This door closes the battery bay in the floor of a toy rover; it must open only with a tool, and its screws must stay in it. Measure from the bay's centre, and up from the rover's underside. Three C cells, up to 26.2 mm across and 50 mm long, lie side by side at 26.8 mm pitch with their axes 15.2 mm up. The recess is 85.2 × 60.8 mm and 2 mm deep. Ahead of it, at ±13.4 mm, two slots 17 mm wide open above the 1.8 mm thick floor, are 2.8 mm high and reach 36.5 mm ahead of the bay's centre. Behind, M2.5 inserts start 4.4 mm up at ±13.4 mm, 35 mm back, in pockets 8.5 mm wide that reach 39.2 mm back. In a drop the cells strike the door with 100 N. Make 50,000 a year.

Cells that strike with 100 N would bow a flat 2 mm plate, and there is no depth for a thicker one under them. There is room between them, though. Two ribs 1.6 mm thick and 8.5 mm high stand at ±13.4 mm, where neighbouring cells still leave 2.3 mm at the ribs' top. Each runs in line from a front tab to a rear screw, so the load goes straight to the supports. With 50 N spread over the cells' 50 mm, in the middle of a 65 mm span, the rib sees about 11 MPa, low for ABS.

The tabs are 16 mm wide and 1.8 mm thick, and hook over the floor's edge. Low cradles steady the cells.

Each screw sits in a lug 3.9 mm thick with its head sunk 2.3 mm. A retaining washer 0.5 mm thick, on the thread above the lug, keeps it in the door. Inserts that start 4.4 mm up leave room for the washer but no more: while the other screw still holds the door, the first one undone would leave its insert with only 0.5 mm of its point above the lug, about one turn of thread, and could pull out of the washer. A longer screw alone doesn't help, as it comes free at the same height. So the tub's designer is asked to move the inserts and the roofs of their pockets up 2 mm, to start 6.4 mm up, and the screws are M2.5 × 8. When a screw comes free, 2.5 mm of thread then stands above the lug, 2 mm of it beyond the washer; its grip in the insert is 3.9 mm. Until the inserts have moved, a screw can still come out of the door, so the door must not be made before then. The door moulds with a flat pull.

CAD program (build123d, mm):

```python
"""Battery door. Two ribs between the cells take their weight to the tabs in front and the screws behind.

The bay's centre is at x = 0, y = -51, and the front is toward -y; z runs up from the rover's underside.
"""

import math
from build123d import *

WALL = 1.8
DRAFT = 0.6
BIG_CLEAR = 3.0
FLOOR_Z = 10
CELL_D = 26.2
CELL_PITCH = 26.8
BAY_W = 80.4
BAY_L = 56
BAY_Y = -51
DOOR_T, DOOR_LAP, DOOR_RIB_T, DOOR_RIB_H, CRADLE_W, CRADLE_Y = 2, 2.2, 1.6, 8.5, 20, 14
DOOR_RIB_X = CELL_PITCH / 2  # each of the door's two ribs runs from a tab to a screw
DOOR_TAB_W = 16
DOOR_TAB_T = 1.8
DOOR_TAB_L = 4.7
DOOR_SCREW = 2.5
DOOR_SCREW_Y = -16
DOOR_WELL = 2.3
DOOR_LUG = 3.9  # the inserts must start 2.5 above it, so that a screw that comes free stays in its washer
DOOR_LUG_W = 8
DOOR_SCREWS = [(s * DOOR_RIB_X, DOOR_SCREW_Y) for s in (-1, 1)]
CELL_Z = FLOOR_Z + DOOR_T + 0.1 + CELL_D / 2


def post(at, d, start, end, plane=Plane.XY, draft=DRAFT):
    """A round boss, or the pin that forms a hole: d across at start, and narrowing by its draft toward end."""
    length = abs(end - start)
    foot = Plane(plane.from_local_coords((*at, start)), x_dir=plane.x_dir, z_dir=plane.z_dir * (1 if end > start else -1))
    if not draft:
        return Solid.make_cylinder(d / 2, length, foot)
    return Solid.make_cone(d / 2, d / 2 - length * math.tan(math.radians(draft)), length, foot)


def block(at, size, start, end, plane=Plane.XY, radius=0, draft=DRAFT):
    """A rib or pocket of that size at start, narrowing by its draft toward end."""
    less = 2 * abs(end - start) * math.tan(math.radians(draft))
    with BuildPart() as part:
        for level, off in ((start, 0), (end, less)):
            with BuildSketch(plane.offset(level)), Locations(at):
                if radius:
                    RectangleRounded(size[0] - off, size[1] - off, max(radius - off / 2, 0.2))
                else:
                    Rectangle(size[0] - off, size[1] - off)
        loft(ruled=True)
    return part.part


def door_lugs(grow):
    with BuildSketch() as lugs, Locations(*[(x, y - DOOR_LUG_W / 2) for x, y in DOOR_SCREWS]):
        SlotOverall(2 * (DOOR_LUG_W + grow), DOOR_LUG_W + 2 * grow, rotation=90)
    return lugs.sketch


def door_outline(grow):
    with BuildSketch() as outline:
        with Locations((0, BAY_Y)):
            RectangleRounded(BAY_W + 2 * (DOOR_LAP + grow), BAY_L + 2 * (DOOR_LAP + grow), 2 + grow)
        add(door_lugs(grow))
    return outline.sketch


edge, tab = BAY_Y - BAY_L / 2 - DOOR_LAP, WALL + 0.1
with BuildPart() as cradles:
    add([block((s * DOOR_RIB_X, BAY_Y + end * CRADLE_Y), (CRADLE_W, 1.2), DOOR_T - 0.2, DOOR_T + DOOR_RIB_H - 2) for s in (-1, 1) for end in (-1, 1)])
    add([post((k * CELL_PITCH, CELL_Z - FLOOR_Z), CELL_D + 0.3, 0, 100, Plane.XZ, 0) for k in (-1, 0, 1)], mode=Mode.SUBTRACT)
with BuildPart() as door:
    extrude(door_outline(0), DOOR_T, dir=(0, 0, 1))
    extrude(Plane.XY.offset(DOOR_T) * door_lugs(0), DOOR_LUG - DOOR_T, dir=(0, 0, 1), taper=DRAFT)
    add(cradles.part)
    for s in (-1, 1):
        add(block((s * DOOR_RIB_X, edge), (DOOR_TAB_W, 2 * DOOR_TAB_L), tab, tab + DOOR_TAB_T, radius=1, draft=0))
        add(block((s * DOOR_RIB_X, BAY_Y), (DOOR_RIB_T, BAY_L - 2.4), DOOR_T - 0.2, DOOR_T + DOOR_RIB_H))
    add([post((k * CELL_PITCH, CELL_Z - FLOOR_Z), CELL_D + 0.1, -BAY_Y - BAY_L / 2, -BAY_Y + BAY_L / 2, Plane.XZ, 0) for k in (-1, 0, 1)], mode=Mode.SUBTRACT)
    for at in DOOR_SCREWS:
        add([post(at, 2 * DOOR_SCREW + 0.4, 0, DOOR_WELL), post(at, BIG_CLEAR, 0, DOOR_LUG, draft=0)], mode=Mode.SUBTRACT)

result = door.part
```
